In a robot's lift drive this gear takes the torque from an idler and passes it to the pinion shaft at equal speed. The idler has 40 teeth of module 2.5, is 15 mm wide and lies 100 mm away. The shaft offers a ground 32.00 mm seat, 31 mm long from its collar, with a 10 x 8 x 28 mm key. The peak torque is 325 N m in either direction, at up to 115 rpm, in grease. The idler's teeth begin level with the collar's face. Round the teeth there is a 109 mm space 19 mm deep, from 3 mm behind that face to 16 mm in front of it; beyond that, only 52 mm diameter is free. The gear must not work loose under reversals. The drive is made 300 times a year.

Equal speed at 100 mm centres fixes 40 teeth of module 2.5. With a 14 mm face the peak tooth force of 6,500 N gives about 6,500 / (14 x 2.5 x 0.39) = 476 MPa at the root, which calls for case-hardened 16MnCr5.

The key alone isn't enough. Its flanks would see roughly 380 MPa, reversing with every lift, and would wear loose. The bore is therefore ground to 31.975 mm and the gear shrunk on, so that grip and key share the torque. The hub gives the grip its length: 30 mm in all, at 50 mm diameter, which clears the 52 mm space by 1 mm all round.

The blank is turned, the keyway broached and the teeth hobbed, with 0.15 mm taken off for backlash. After hardening, the bore is ground to remove distortion. Its lead-in chamfer helps the hot gear onto the shaft.

The part in CadQuery (millimetres):

```python
"""Transfer gear."""

from math import acos, cos, pi, radians, sin, tan
import cadquery as cq


def row(first, pitch, count):
    return [first + pitch * i for i in range(count)]


SIDES = (-1, 1)
KEY_W = 10
KEYWAY_TO = 19.3
SHRINK_BORE = 31.975
LEAD = 0.5  # chamfer on the bore, the ends of the teeth and the hub's rim
MODULE, TEETH, BACKLASH = 2.5, 40, 0.15
GEAR_D = MODULE * TEETH
GEAR_W = 14
GEAR_L = 30
GEAR_HUB_D = 50
TIP_R = GEAR_D / 2 + MODULE


def gear_outline(sketch):
    """Involute teeth, 20 degrees; a tooth stands on +x."""
    pitch_r, pressure = GEAR_D / 2, radians(20)
    base_r, root_r, tip_r = pitch_r * cos(pressure), pitch_r - 1.25 * MODULE, pitch_r + MODULE
    involute = lambda a: tan(a) - a
    half = lambda r: (pi * MODULE / 2 - BACKLASH) / GEAR_D + involute(pressure) - involute(acos(base_r / r))
    start = root_r + 0.35 * MODULE
    flank = [(root_r, half(start) + 0.3 * MODULE / root_r), (root_r + 0.1 * MODULE, half(start) + 0.09 * MODULE / root_r)]
    flank += [(r, half(r)) for r in row(start, (tip_r - start) / 4, 5)]
    polar = lambda r, a: (r * cos(a), r * sin(a))
    sketch = sketch.moveTo(*polar(root_r, -flank[0][1]))
    for a in row(0, 2 * pi / TEETH, TEETH):
        rising, falling = ([polar(r, a + s * h) for r, h in flank] for s in SIDES)
        sketch = (
            sketch.threePointArc(rising[1], rising[2])
            .threePointArc(rising[4], rising[6])
            .threePointArc(polar(tip_r, a), falling[6])
            .threePointArc(falling[4], falling[2])
            .threePointArc(falling[1], falling[0])
            .threePointArc(polar(root_r, a + pi / TEETH), polar(root_r, a + 2 * pi / TEETH - flank[0][1]))
        )
    return sketch.close()


blank = (
    cq.Workplane("XY")
    .circle(TIP_R)
    .extrude(GEAR_W)
    .edges("%CIRCLE")
    .chamfer(LEAD)
    .faces(">Z")
    .workplane(origin=(0, 0, GEAR_W))
    .circle(GEAR_HUB_D / 2)
    .extrude(GEAR_L - GEAR_W)
    .faces(">Z")
    .edges()
    .chamfer(LEAD)
    .faces(">Z")
    .workplane(origin=(0, 0, GEAR_L))
    .hole(SHRINK_BORE)
    .faces("<Z or >Z")
    .edges(cq.selectors.RadiusNthSelector(0))
    .chamfer(LEAD)
)

gaps = gear_outline(cq.Workplane("XY").circle(GEAR_D)).extrude(GEAR_W)
keyway = cq.Workplane("XY").box(KEYWAY_TO, KEY_W, GEAR_L, centered=(False, True, False))

result = blank.cut(gaps).cut(keyway)
```
